A NEMA 17 motor hangs behind this plate, and a planetary gearbox with the forearm's bearings sits in front. Distances are from the motor's mounting face, along its axis.

- Motor: 22 mm pilot, 1.6 high; M3 threads on a 31 mm square, 4.5 deep.
- The elbow's face is also at 0. The gearbox ring starts at 9. M3 screws at (±10.5, ±25.7) and 3 mm dowels at (0, ±28) pass through from ring to elbow.
- A 6713 bearing (65 × 80 × 7, inner ring 70 outside) starts at 9; its inner ring needs a shoulder.
- A planet carrier, 41.6 mm across, turns from 5.25 forward.
- The forearm's rear wall, with a 65 mm bore, turns round the plate from 0.5 to 3.3. A cable winds in front of that wall and enters from behind at 145°.
- The joint carries 7 N m of bending and 8 N m of torque. Indoors.
- Fifty a year.

Nine millimetres of length have to hold a motor, give a bearing its shoulder and clear a turning carrier. The plate is clamped between elbow and gearbox ring, so the forearm's bending crosses it mostly as pressure. PETG is enough for that and stands a warm motor. It prints with the motor's face on the bed.

The motor's screws bear 3 mm up. Low button heads of 1.65 mm end at 4.65, under the recess floor at 5, and the carrier turns 0.25 mm above that floor. M3 × 6 screws then reach 3 mm into the motor.

The body is 64 mm across, which leaves 0.5 mm all round inside the forearm's rear wall and forms the cable room's still inner wall. Towards the bearing it flares to 68.6 mm, so it backs the inner ring and stays off the outer parts.

One dowel hole is round and the other a short slot, so two dowels can't bind. A groove 6.5 mm high at 145° lets the cable in.

CAD program (FreeCAD, mm):

```python
"""Roll motor plate."""

import FreeCAD as App
import Part
from FreeCAD import Vector

SLIP = 0.1
LEAD_IN = 0.5
CLEARANCE = {3: 3.4}
HEAD = {3: 5.5}  # ISO 4762
BEARINGS = {"6713": (65, 80, 7, 70)}  # bore, outside, width, outside of the inner ring
NEMA17 = {"holes": 31, "pilot": 22}
ROLL_SCREWS, ROLL_DOWELS, ROLL_DOWEL = [(x, y) for x in (-10.5, 10.5) for y in (-25.7, 25.7)], [(0, -28), (0, 28)], (3, 20, -5)
ROLL_GROOVE = (145, 28.3)
MODULE = 0.9
RING = 49
DEDENDUM = 1.15
UNIT_PLATE = 5
MOTOR_SCREW_SEAT = 3
PLANET_Z = 9
LOOP_ROOM = (32, 42.8, 3.3)
CENTRE = [(0, 0)]


def square_of(width):
    return [(sx * width / 2, sy * width / 2) for sx, sy in ((-1, -1), (1, -1), (1, 1), (-1, 1))]


def slot(d, a, b, z0, z1):
    a, b = Vector(*a, z0), Vector(*b, z0)
    tip = (b - a).normalize() * (d / 2)
    side = Vector(-tip.y, tip.x, 0)
    outline = Part.Wire([
        Part.Arc(b - side, b + tip, b + side).toShape(),
        Part.LineSegment(b + side, a + side).toShape(),
        Part.Arc(a + side, a - tip, a - side).toShape(),
        Part.LineSegment(a - side, b - side).toShape(),
    ])
    return Part.Face(outline).extrude(Vector(0, 0, z1 - z0))


def bore(d, z0, z1, at=CENTRE):
    return [Part.makeCylinder(d / 2, z1 - z0, Vector(x, y, z0)) for x, y in at]


def seat(d, mouth, floor, at=CENTRE, lead=LEAD_IN):
    """A bore with a lead-in at its mouth."""
    return [
        Part.makeCone(d / 2 + lead, d / 2, lead, Vector(x, y, mouth)).fuse(
            Part.makeCylinder(d / 2, floor - mouth - lead, Vector(x, y, mouth + lead)))
        for x, y in at
    ]


def locating_seats(d, mouth, floor, pair):
    """A round seat and a short slot that points at it: together they locate two pins without binding."""
    (x0, y0), (x, y) = pair
    way = Vector(x - x0, y - y0, 0).normalize() * 0.6
    return seat(d, mouth, floor, [(x0, y0)], lead=0.3) + [
        slot(d, (x - way.x, y - way.y), (x + way.x, y + way.y), mouth, floor)
    ]


def counterbored(d, outside, head, inside, at):
    """A screw's way, with room for its head from outside down to head."""
    return bore(HEAD[d] + 0.8, head, outside, at) + bore(CLEARANCE[d], inside, head, at)


def motor_face(top):
    return seat(NEMA17["pilot"] + SLIP, 0, top) + counterbored(3, top, MOTOR_SCREW_SEAT, 0, square_of(NEMA17["holes"]))


def make_roll_motor_plate():
    """Its rim is the still wall of the harness's room, and the shoulder of the rear bearing."""
    wall, (angle, floor), shoulder = LOOP_ROOM[0], ROLL_GROOVE, BEARINGS["6713"][3] / 2 - 0.7
    plate = Part.makeCylinder(wall, PLANET_Z - 3).multiFuse([
        Part.makeCone(wall, shoulder, 2.25, Vector(0, 0, PLANET_Z - 3)),
        Part.makeCylinder(shoulder, 0.75, Vector(0, 0, PLANET_Z - 0.75)),
    ]).removeSplitter()

    groove = Part.makeBox(40 - floor, 19, 6.5, Vector(floor, -3, 0))
    groove.rotate(Vector(0, 0, 0), Vector(0, 0, 1), angle)

    for cuts in (
        bore(MODULE * (RING + 2 * DEDENDUM) + 0.6, UNIT_PLATE, PLANET_Z),
        motor_face(PLANET_Z),
        bore(CLEARANCE[3], 0, PLANET_Z, ROLL_SCREWS),
        locating_seats(ROLL_DOWEL[0] + SLIP / 2, 0, PLANET_Z, ROLL_DOWELS),
        [groove],
    ):
        for tool in cuts:
            plate = plate.cut(tool)
    return plate.removeSplitter()


result = make_roll_motor_plate()
Part.show(result)
```
